- This bracket holds a post and a horizontal beam together at 90°, in the inner corner of a battery rack's side frame.
- Post and beam are both 40 mm wide and flush. Battery units slide past, so nothing may stand out beyond that width.
- Each has two M6 threads, 16 mm from the corner and 8 mm either side of the middle of its width. Button heads are 10.5 mm across.
- The beam is 50 mm high, and its end bears on the post.
- Load: a 200 N push at 1.5 m height, front to back, on the empty rack. Two side frames share it, each with nine rails and two beams as rungs. Shared evenly, that is 100 N × 1.5 m / 22 = 7 N m a corner.
- Dry room, 10 to 35 °C.
- Needed: 48,000 a year.

I use a plain angle. When it opens, the beam's end bears on the post at its far edge, 50 mm away, so 7 N m pulls on the bracket with 7 / 0.05 = 140 N.

That pull bends the leg between the screw heads and the corner, over about 9.8 mm: 1.4 N m. A leg 36 mm wide and 1.9 mm thick has a section modulus of 22 mm³, which gives about 63 MPa. DC01 bears that. Where the corner closes, the rails must help.

The 36 mm width stays 2 mm inside the post on each side. The legs are 25 mm long, which leaves 5.7 mm of steel beyond the 6.6 mm holes. Both legs have the same holes, so the fitter can't put the bracket in the wrong way round.

At 48,000 a year a progressive die pierces, bends and parts it from strip. Tumbling takes off the burrs, then it is zinc plated.

The model, in CadQuery:

```python
"""Side bracket."""

import cadquery as cq

THICK = 1.9
CLEAR = {3: 3.4, 4: 4.5, 6: 6.6}
SIDE_BRACKET_W, SIDE_BRACKET_LEG, SIDE_BRACKET_HOLE, SIDE_BRACKET_PITCH = 36, 25, 16, 16

piece = (
    cq.Workplane("YZ")
    .polyline([
        (0, SIDE_BRACKET_LEG),
        (0, 0),
        (SIDE_BRACKET_LEG, 0),
        (SIDE_BRACKET_LEG, THICK),
        (THICK, THICK),
        (THICK, SIDE_BRACKET_LEG),
    ])
    .close()
    .extrude(SIDE_BRACKET_W / 2, both=True)
)
piece = piece.edges(cq.selectors.NearestToPointSelector((0, THICK, THICK))).fillet(THICK)
piece = piece.edges("|X and <Y and <Z").fillet(2 * THICK)
piece = piece.edges("(|Y and >Z) or (|Z and >Y)").fillet(3)

spots = [(x, SIDE_BRACKET_HOLE) for x in (-SIDE_BRACKET_PITCH / 2, SIDE_BRACKET_PITCH / 2)]
piece = piece.cut(cq.Workplane("XY").pushPoints(spots).circle(CLEAR[6] / 2).extrude(THICK))
piece = piece.cut(cq.Workplane("XZ").pushPoints(spots).circle(CLEAR[6] / 2).extrude(-THICK))

result = piece
```
